If someone yanks a blower's mains cord with 100 N, the terminals must feel nothing. Your part presses the cord down inside the handle.

Datum: the cord's axis is z = 0, and x runs along it with x = 0 at the middle of the clamping place. The cord is 6.4 mm in diameter, PVC over two cores. Two screw bosses for 3.5 mm thread-forming screws stand at y = ±6.75 mm, with their tops at z = 1.7 mm and 7 mm across. Below the cord, two ribs 1.8 mm thick cross it at x = ±5 mm, with their tops at z = −2.4 mm. Screw heads included, nothing may rise above z = 11 mm.

Assembly is by hand and fast, so a wrong way round should not exist. The place is dry and warm, close to mains leads. Annual need: 100,000.

Friction under a flat bar alone fades as the warm PVC creeps. A kink holds by shape as well, so I put a tooth in the middle, between the two ribs. It reaches 1.5 mm down, to z = 0.2 mm, and pushes the cord into the gap. Its tip is 1.4 mm wide and its flanks slope by 10°, so that it draws from the mould.

The same tooth stands on the upper face, so the bar works either way up. With two equal holes it also works either way round.

The bar is 20.9 × 7.4 mm and 4 mm thick, with 3.8 mm holes 13.5 mm apart. It rests on both bosses, which sets the squeeze however hard the screws are tightened. Flame-retardant PA6-GF30 is stiff and suits a place beside mains leads. It is injection moulded, parted on its lower face. The 100 N pull remains to be tested.

CAD program (CadQuery, mm):

```python
"""Cord clamp. Here z = 0 is the bar's lower face, 1.7 mm above the cord's axis."""

import math
import cadquery as cq

DRAFT = 1
CLEAR = {3.5: 3.8, 3.9: 4.3}
CLAMP_PITCH = 13.5
CLAMP_T = 4
CLAMP_TOOTH = 1.5


def lean(height, draft=DRAFT):
    return abs(height) * math.tan(math.radians(draft))


def block(length, width, root, tip, draft):
    """A drafted block along z, length x width at its tip."""
    more = 2 * lean(tip - root, draft)
    return (
        cq.Workplane("XY", origin=(0, 0, root))
        .rect(length + more, width + more)
        .extrude(tip - root, taper=draft)
    )


# It has a tooth on each face, and goes in either way up
tooth = block(1.4, 5.2, CLAMP_T, CLAMP_T + CLAMP_TOOTH, 10)
clamp = (
    cq.Workplane("XY")
    .slot2D(CLAMP_PITCH + 7.4, 7.4, angle=90)
    .extrude(CLAMP_T, taper=DRAFT)
    .faces(">Z")
    .workplane(origin=(0, 0, CLAMP_T))
    .rarray(1, CLAMP_PITCH, 1, 2)
    .hole(CLEAR[3.5])
    .union(tooth)
    .union(tooth.mirror("XY", (0, 0, CLAMP_T / 2)))
)

result = clamp
```
